This is the lower half of a palm-sized quadcopter's body, and it carries everything else. Origin: centre, on the floor; +y is the rear.

- Four 6 × 12 mm motors stand at (±19.3, ±19.3), lower ends at z = 5. Two 0.6 mm leads run from each lower end up to the board. The motors at (19.3, 19.3) and (−19.3, −19.3) turn anticlockwise, seen from above, the other two clockwise; their propellers bear two pips and one, and each arm repeats its propeller's mark underneath.
- Battery, 20 × 15 × 7.5 mm, long side along x, top at 9.55; it needs air.
- Circuit board, underside at 11.2, held 15 mm out on the diagonals by 1.2 × 6 mm screws from below, which bite 3.6 mm into the cover's bosses; these reach down to the board's top at 12.
- Cover from z = 13, sides x = 12.2 + y²/29.4. Its stirrups hook on beside each motor, bar tops at 8.4.
- Guard tongues, 2.6 × 3.4 mm, start 4.3 mm outward of each motor's axis, enter at 10.8 and hook under at 4.65. A crash puts up to 35 N on a guard at z = 20.
- Openings at the joint for charging socket (rear), switch (−x) and four lamps; dummy camera in front.
- Walls 0.9 mm or more, except over the last 1 mm of an edge; one side core.
- 200,000 a year.

One part has to locate motors, battery, board and guards, so I mould it in ABS, parted at the joint with the cover. Most walls are 0.95 mm. The hollow is as rounded as the outside, which gives the arms' floors about 0.95 mm too; a squarer hollow would thin them to about 0.8 mm, under the 0.9 mm limit. The lead ducts have an outside radius of 1.8 mm, which leaves 0.92 mm at their rounded corners; 1.7 mm would leave only 0.82 mm.

Each motor gets a tube of 8.2 mm outside and 6.3 mm inside, with a seat at z = 5. Three V ribs, 5.88 mm across their crests, grip the can. They have no draft, so they hold evenly over 5 mm, and their narrow crests crush before the tube is overstretched. A duct beside the bore takes the two leads, and the tube's lower end is the landing foot.

The guard's tongue pries outward in a crash, so the socket's outer wall is about 1.4 mm.

The battery bay is 21 × 16 mm at its floor, with four vent slots. Four posts carry the board, and the screw heads sink into them from below.

Lamp, charging and switch openings are notches from the joint, which the mould forms as it opens. That leaves the one side core for the hollow dummy camera.

The part in build123d (millimetres):

```python
"""Lower frame."""

import functools
import math
from itertools import accumulate
from build123d import *

PITCH = 38.6                    # between neighbouring rotors
ARM = PITCH / math.sqrt(2)      # from the centre to a rotor
SEAM = 13.0                     # where shell and frame meet, above the feet
WALL = 0.95
DRAFT = 1.0
PLAY = 0.1
SLACK = 0.15                    # at catches and barbs, so that they latch at any tolerance
WAIST = 12.2                    # half the body's width; each side is the parabola x = WAIST + y * y / BOW
BOW, INNER_BOW = 29.4, 31.0
BAND, BELLY, HULL_FULL = 1.8, 5.1, 5  # the hull below the seam: its upright band round the board, its whole depth
LIP_W, LIP_H, LIP_REACH, LIP_GAP = 0.42, 0.5, 22.0, 18.4
HUMP_W = 10.2
HUMP_BACK = 13.1
TAIL_H = 2.9
NOSE_D, NOSE_FRONT, NOSE_RAKE = 7.6, 13.1, 15
NOSE_Z = SEAM - 1.6
LENS_D, LENS_H, LENS_Y, PIER_Y = 4.0, 0.5, 11.7, 10.7  # dummy lens, and the pier behind it
MOTOR_Z = SEAM - 8
POD_D = 8.2
BORE_D = 6.3
LUG_R = 5.75
LUG_WINDOW = 3.0
LUG_Z = SEAM - 5.8
LUG_BAR = 1.2
CATCH_R, CATCH_RAMP = 4.6, 0.65  # its underside is a 45 degree ramp, so that the shell pulls off by hand
CATCH_Z = LUG_Z + LUG_BAR + SLACK + CATCH_RAMP / 2
FOOT_D, FOOT_H = 3.4, MOTOR_Z - 0.4
RIB_W, RIB_H, RIB_FLANK, RIB_LEAD = 0.04, 0.4, 60, 1.2  # a crush rib is a narrow V, whose crest yields before the wall behind it
GRIP_D, GRIP_L, GRIP_ANGLE = 5.88, 5.0, 135  # three ribs grip the can; the inner two stand near the arm's floor, so that they don't wedge the duct open
DUCT_W, DUCT_X, DUCT_Z = 1.5, 3.6, 1.8  # wire channel beside the motor
HOLDER_W, CHEEK_END = 5.7, 6.7
NECK_W, NECK_X, NECK_END = 3.4, 4.3, 6.2
GUARD_T = 2.2
TONGUE_T = 2.6
TONGUE_L = 6.0
TONGUE_R = 0.85
SOCKET_PLAY = 0.06
HOLDER_WALL = 1.5               # the outer wall, which the tongue pries on in a crash
HOLDER_END = NECK_X + TONGUE_T + HOLDER_WALL
HANDS = (1, -1, 1, -1)          # of the rotors on the four arms: 1 is anticlockwise, seen from above
PIPS = {-1: 1, 1: 2}            # the hand's mark, under each blade and under the arm that takes it
PIP_D = 0.9
PIP_H = 0.25
PIP_PITCH = 1.4
PIP_ON_ARM = 19.0
BAY_W, BAY_L, BAY_Z, BAY_WALL = 16, 21, 0.65, 0.9
SLOT_W, SLOT_L, SLOT_X, SLOT_Y = 1.6, 6, 4, 5.6
SCREW_L = 6
SCREW_AT = 15.0                 # along each arm
SCREW_GRIP = 3.6
SCREW_HOLE, HEAD_ROOM, POST_TOP_D = 1.4, 2.7, 3.0
BOARD_T = 0.8
BOARD_SIDE = 11.05
BOARD_Z = SEAM - BAND           # 1.65 over the battery: parts under the board take up to 0.6 of it, which leaves the battery 1 to swell
BOARD_TOP = BOARD_Z + BOARD_T
HEAD_Z = BOARD_TOP + SCREW_GRIP - SCREW_L
LAMP_X, LAMP_TURN = 7.2, 25     # on the board's front and rear edges, looking out square to them
LAMP_Y = BOARD_SIDE + LAMP_X ** 2 / INNER_BOW
WINDOW_W = 3.0
WINDOW_H = 2.7
KNOB_W = 1.3
THROW = 1.5
NAIL_ROOM = 1.8                 # beside the knob, at each end of its throw
NOTCH_W = KNOB_W + THROW + 2 * NAIL_ROOM
USB_SIZE = (7.5, 5.0, 2.45)
USB_ROOM = 0.2
LEAD_SLACK = 1.0
LEAN = math.tan(math.radians(DRAFT))


def on_arms(radius=ARM):
    """The four arms, each with its x pointing outward."""
    return PolarLocations(radius, 4, start_angle=45)


def at_lamp(sx, sy):
    """A lamp's place on the board's edge, with y pointing outward."""
    return Location((sx * LAMP_X, sy * LAMP_Y), 90 - 90 * sy + sx * sy * LAMP_TURN)


def at_lamps():
    return Locations([at_lamp(sx, sy) for sx in (-1, 1) for sy in (-1, 1)])


def side_points(waist, bow):
    """One hollow side of the body, from the round end of one arm, inside its pod, to that of the next."""
    half = [(waist + y * y / bow, y) for y in (0, 3, 6, 9, 11.5, 14, 16)]
    centre, radius = sum(half[-1]) / 2, (half[-1][0] - half[-1][1]) / math.sqrt(2)
    half += [(centre + radius, centre), (centre + radius / math.sqrt(2),) * 2]
    return [Vector(x, -y) for x, y in half[:0:-1]] + [Vector(p) for p in half]


def four_sides(points, spacing):
    """A closed ring of four like splines that meet smoothly on the arms' ridges."""
    run = [0, *accumulate((q - p).length for p, q in zip(spacing, spacing[1:]))]
    speed = (points[1] - points[0]).length / run[1]
    ends = [Vector(1, 1).normalized() * speed, Vector(-1, 1).normalized() * speed]
    side = Edge.make_spline(points, ends, parameters=run, scale=False)
    return Wire([side.rotate(Axis.Z, 90 * k) for k in range(4)])


def bow_at(inset):
    return BOW + (INNER_BOW - BOW) * inset / WALL


def plan(inset):
    """The body's outline at the seam, drawn in by inset."""
    rim = side_points(WAIST - inset, bow_at(inset))
    return Face(four_sides(rim, rim))


@functools.cache
def cushion(waist, bow, height, full=2):
    """A four-armed dome on z = 0, lofted through rings that shrink from its outline to a circle. full: 2 is elliptic, more is squarer."""
    def swell(p):
        return (1 - abs(p.X / (waist + p.Y ** 2 / bow)) ** full) * (1 - abs(p.Y / (waist + p.X ** 2 / bow)) ** full)

    rim, rings = side_points(waist, bow), []
    run = [0, *accumulate((q - p).length for p, q in zip(rim, rim[1:]))]
    circle = [Vector(waist, 0).rotate(Axis.Z, 90 * s / run[-1] - 45) for s in run]
    for angle in range(0, 89, 8):
        size = math.cos(math.radians(angle))
        ring = [(p + (q - p) * (1 - size) ** 2) * size for p, q in zip(rim, circle)]
        heights = [height * math.sqrt(abs(swell(r) - swell(p) * size ** 16)) if angle < 88 else height for p, r in zip(rim, ring)]
        rings.append(four_sides([r * (1 - z * LEAN / 2) + Vector(0, 0, z) for r, z in zip(ring, heights)], rim))
    return Solid.make_loft(rings)


@functools.cache
def hull(inset, full=HULL_FULL):
    """The frame's outside, or with an inset the room in it: a drafted band under the seam."""
    foot = inset + BAND * LEAN
    with BuildPart() as part:
        loft([Pos(0, 0, SEAM) * plan(inset), Pos(0, 0, SEAM - BAND) * plan(foot)], ruled=True)
        with Locations(Location((0, 0, SEAM - BAND), (180, 0, 0))):
            add(cushion(WAIST - foot, bow_at(foot), BELLY - BAND - inset, full))
    return part.part


def turned(profile):
    """A solid of revolution about z from (radius, height) corners."""
    with BuildPart() as part:
        with BuildSketch(Plane.XZ):
            Polygon(*profile, align=None)
        revolve(axis=Axis.Z)
    return part.part


def block(width, length, z0, z1, at=(0, 0), radius=0.0, draft=DRAFT):
    """A drafted block that is widest at z0."""
    with BuildPart() as part:
        with BuildSketch(Plane.XY.offset(z0)):
            with Locations(at):
                RectangleRounded(width, length, radius) if radius else Rectangle(width, length)
        extrude(amount=z1 - z0, taper=draft)
    return part.part


def lip_plan(inset, margin):
    """Where the seam's lip runs: along the arms and sides, but not at nose, tail, lamps, switch and pods."""
    with BuildSketch() as sketch:
        add(plan(inset))
        Circle(LIP_REACH + margin, mode=Mode.INTERSECT)
        Rectangle(LIP_GAP - 2 * margin, 4 * WAIST, mode=Mode.SUBTRACT)
        Rectangle(2 * WAIST, NOTCH_W + 1 - 2 * margin, align=(Align.MAX, Align.CENTER), mode=Mode.SUBTRACT)
    return sketch.sketch


def pip(z):
    """A small cone that points down and ends at z."""
    return turned([(0, z), (PIP_D / 2 - 0.1, z), (PIP_D / 2 + 0.1, z + 2.6 * PIP_H), (0, z + 2.6 * PIP_H)])


def crush_rib(length):
    """Stands on z = 0 without draft, with its crest on the z axis and its root toward +x; above length it ramps away as a lead-in."""
    with BuildPart() as part:
        with BuildSketch():
            with Locations((RIB_H / 2, 0)):
                Trapezoid(RIB_W + 2 * RIB_H / math.tan(math.radians(RIB_FLANK)), RIB_H, RIB_FLANK, rotation=90)
        extrude(amount=length + RIB_LEAD)
        split(bisect_by=Plane((0, 0, length), z_dir=(-RIB_LEAD, 0, RIB_H)), keep=Keep.BOTTOM)
    return part.part


def catch_slab():
    return block(LUG_WINDOW - 0.3, 3 * LUG_R, SEAM, CATCH_Z - CATCH_RAMP)


def motor_pod():
    """The tube round a motor with its foot, wire duct, two catches and the guard's socket."""
    with BuildPart() as part:
        foot = CATCH_Z - CATCH_RAMP
        add(turned([(0, foot), (CATCH_R - CATCH_RAMP, foot), (CATCH_R, CATCH_Z), (CATCH_R, CATCH_Z + 0.4), (POD_D / 2 - 0.1, SEAM), (0, SEAM)]))
        add(catch_slab(), mode=Mode.INTERSECT)
        add(turned([(0, 0), (FOOT_D / 2, 0), (POD_D / 2 - (SEAM - FOOT_H) * LEAN * 0.6, FOOT_H), (POD_D / 2, SEAM), (0, SEAM)]))
        fillet(part.faces().sort_by(Axis.Z)[0].edges(), 0.8)
        with BuildSketch(Plane.XY.offset(MOTOR_Z - LEAD_SLACK)):
            with Locations((-DUCT_X, 0)):
                Circle(DUCT_W / 2 + WALL + 0.1)  # keeps 0.92 at the duct's rounded corners
        extrude(amount=BOARD_Z - MOTOR_Z + LEAD_SLACK - 0.5, taper=-DRAFT / 2)
        add(block(HOLDER_END - 1, HOLDER_W, SEAM, SEAM - GUARD_T - TONGUE_L, ((HOLDER_END + 1) / 2, 0), 1.5, DRAFT / 2))
    return part.part


def pod_room():
    """The motor's bore with its lead-in, seat and three crush ribs, and the way for its leads."""
    bore, grip, mouth = BORE_D / 2, GRIP_D / 2, SEAM - 0.8
    with BuildPart() as part:
        add(turned([(0, WALL), (1.1, WALL), (2.6, MOTOR_Z - 1), (2.62, MOTOR_Z), (bore - 0.06, MOTOR_Z), (bore, SEAM), (0, SEAM)]))
        with Locations((0, 0, MOTOR_Z)), PolarLocations(grip, 3, start_angle=-GRIP_ANGLE, angular_range=3 * GRIP_ANGLE):
            add(crush_rib(GRIP_L), mode=Mode.SUBTRACT)
        add(turned([(0, mouth), (grip, mouth), (bore + 0.1, SEAM), (0, SEAM)]))
        add(block(DUCT_X + DUCT_W / 2 + 0.2, DUCT_W + 0.2, SEAM, DUCT_Z, (-(DUCT_X + DUCT_W / 2) / 2, 0), 0.6, DRAFT / 2))
    return part.part


def tongue_plan(play, z):
    """The guard's tongue at height z, or with play its socket: flat against the pod, round at the outer corners, drafted downward."""
    lean = (SEAM - GUARD_T - z) * LEAN / 2
    with BuildSketch(Plane.XY.offset(z)) as sketch:
        with Locations((NECK_X + lean, 0)):
            Rectangle(TONGUE_T + play - 2 * lean, NECK_W + 2 * play - 2 * lean, align=(Align.MIN, Align.CENTER))
        fillet(sketch.vertices().group_by(Axis.X)[-1], TONGUE_R + play - lean)
    return sketch.sketch


def socket_room():
    """The hole for the guard's tongue and the saddle for its neck."""
    half, under = NECK_W / 2 + SOCKET_PLAY, SEAM - GUARD_T
    flare = [(NECK_X, half), (NECK_END - PLAY, half), (CHEEK_END, half + 0.7), (CHEEK_END, HOLDER_W / 2 + 0.5), (HOLDER_END + 0.5, HOLDER_W / 2 + 0.5)]
    with BuildPart() as part:
        with BuildSketch(Plane.XY.offset(under)):
            Polygon(*[(x, -y) for x, y in flare], *flare[::-1], align=None)
        extrude(amount=GUARD_T, taper=-DRAFT / 2)
        extrude(tongue_plan(SOCKET_PLAY, under), amount=-TONGUE_L, taper=DRAFT / 2)
    return part.part


def nose():
    with BuildPart() as part:
        with BuildSketch(Plane.XZ.offset(BAY_W / 2 + 0.5)):
            with Locations((0, NOSE_Z)):
                Circle(NOSE_D / 2)
        extrude(amount=7, taper=DRAFT / 2)
        split(bisect_by=Plane((0, -NOSE_FRONT, NOSE_Z), z_dir=Vector(0, 1, 0).rotate(Axis.X, NOSE_RAKE)))
    return part.part


def lens_room():
    """The hollow in the nose, round a dummy lens."""
    with BuildPart() as part:
        with BuildSketch(Plane.XY.offset(NOSE_Z)):
            with BuildLine():
                rim = NOSE_D / 2 - WALL
                Polyline((LENS_D / 2, -LENS_Y), (rim, -LENS_Y), (rim + 0.07, -LENS_Y - 4), (0, -LENS_Y - 4), (0, -LENS_Y - LENS_H))
                TangentArc((0, -LENS_Y - LENS_H), (LENS_D / 2, -LENS_Y), tangent=(1, 0))
            make_face()
        revolve(axis=Axis((0, 0, NOSE_Z), (0, 1, 0)))
    return part.part


def hull_room():
    """The hollow of hull and arms; it leaves a pier that carries the nose and four posts that carry the board."""
    with BuildPart() as part:
        add(hull(WALL))  # no squarer than the outside, which would thin the arms' floors to 0.8
        loft([Pos(0, 0, SEAM) * plan(WALL), Pos(0, 0, SEAM + NOSE_D / 2) * plan(WALL - NOSE_D / 2 * LEAN)], ruled=True)
        add(block(NOSE_D + 0.5, 4, SEAM - BELLY, SEAM + NOSE_D, (0, -PIER_Y - 1.9), 0.4, DRAFT / 2), mode=Mode.SUBTRACT)
        post = HEAD_ROOM / 2 + 0.9
        with on_arms(SCREW_AT):
            add(turned([(0, SEAM - BELLY), (post + 0.06, SEAM - BELLY), (post, BOARD_Z - 1.3), (POST_TOP_D / 2 + 0.05, BOARD_Z - 0.8), (POST_TOP_D / 2, BOARD_Z), (0, BOARD_Z)]), mode=Mode.SUBTRACT)
    return part.part


def bay(outset):
    """The room for the cell, or with an outset its walls."""
    floor = BAY_Z + BAY_WALL
    grow = 2 * outset + (SEAM - floor) * LEAN
    with BuildPart() as part:
        add(block(BAY_L + grow, BAY_W + grow, SEAM, floor - outset, radius=1.1 + outset, draft=DRAFT / 2))
        fillet(part.faces().sort_by(Axis.Z)[0].edges(), 0.5 + outset)
    return part.part


def tail(inset):
    """The box under the charging socket, which closes the cover's hump from below, or with an inset the room in it."""
    return block(HUMP_W - 1.4 * inset, 6, SEAM, SEAM - TAIL_H + inset, (0, HUMP_BACK - 0.9 * inset - 3), 0.3 + inset / 2)


def rim_notches():
    """Open to the seam: a window before each lamp, the charging socket's sill, and room for the switch's knob and a fingernail."""
    with BuildPart() as part:
        with at_lamps():
            add(block(WINDOW_W, 3, SEAM, SEAM - WINDOW_H, (0, 0.7)))
        add(block(USB_SIZE[0] + 2 * USB_ROOM, 3, SEAM, BOARD_TOP - USB_ROOM, (0, HUMP_BACK)))
        add(block(3, NOTCH_W, SEAM, SEAM - WINDOW_H, (-WAIST, 0)))
    return part.part


def frame_skin():
    with BuildPart() as part:
        add(bay(BAY_WALL))
        add(hull(0))
        add(tail(0))
        with on_arms():
            add(motor_pod())
        add(nose())
    return part.part


@functools.cache
def make_lower_frame():
    # The whole outside and the seam's lip, then the hollows and openings
    with BuildPart() as part:
        add(frame_skin())
        with BuildSketch(Plane.XY.offset(SEAM)):
            add(lip_plan(WALL - LIP_W, 0))
        extrude(amount=LIP_H)
        add(hull_room(), mode=Mode.SUBTRACT)
        add(bay(0), mode=Mode.SUBTRACT)
        add(tail(WALL), mode=Mode.SUBTRACT)
        add(lens_room(), mode=Mode.SUBTRACT)
        with on_arms():
            add(pod_room(), mode=Mode.SUBTRACT)
            add(socket_room(), mode=Mode.SUBTRACT)
        add(rim_notches(), mode=Mode.SUBTRACT)
        with on_arms(SCREW_AT):
            add(screw_way(), mode=Mode.SUBTRACT)
        # Vents in the bay's floor
        with BuildSketch(Plane.XY.offset(BAY_Z)):
            with GridLocations(2 * SLOT_X, 2 * SLOT_Y, 2, 2):
                SlotOverall(SLOT_L, SLOT_W)
        extrude(amount=BAY_WALL, mode=Mode.SUBTRACT)
        for place, hand in zip(on_arms(PIP_ON_ARM).locations, HANDS):
            with Locations(place), GridLocations(0, PIP_PITCH, 1, PIPS[hand]):
                add(pip(SEAM - BELLY + 0.45))
    return part.part


def screw_way():
    return turned([(0, SEAM - BELLY), (HEAD_ROOM / 2 + 0.06, SEAM - BELLY), (HEAD_ROOM / 2, HEAD_Z), (SCREW_HOLE / 2, HEAD_Z), (SCREW_HOLE / 2, BOARD_Z), (0, BOARD_Z)])


result = make_lower_frame()
```
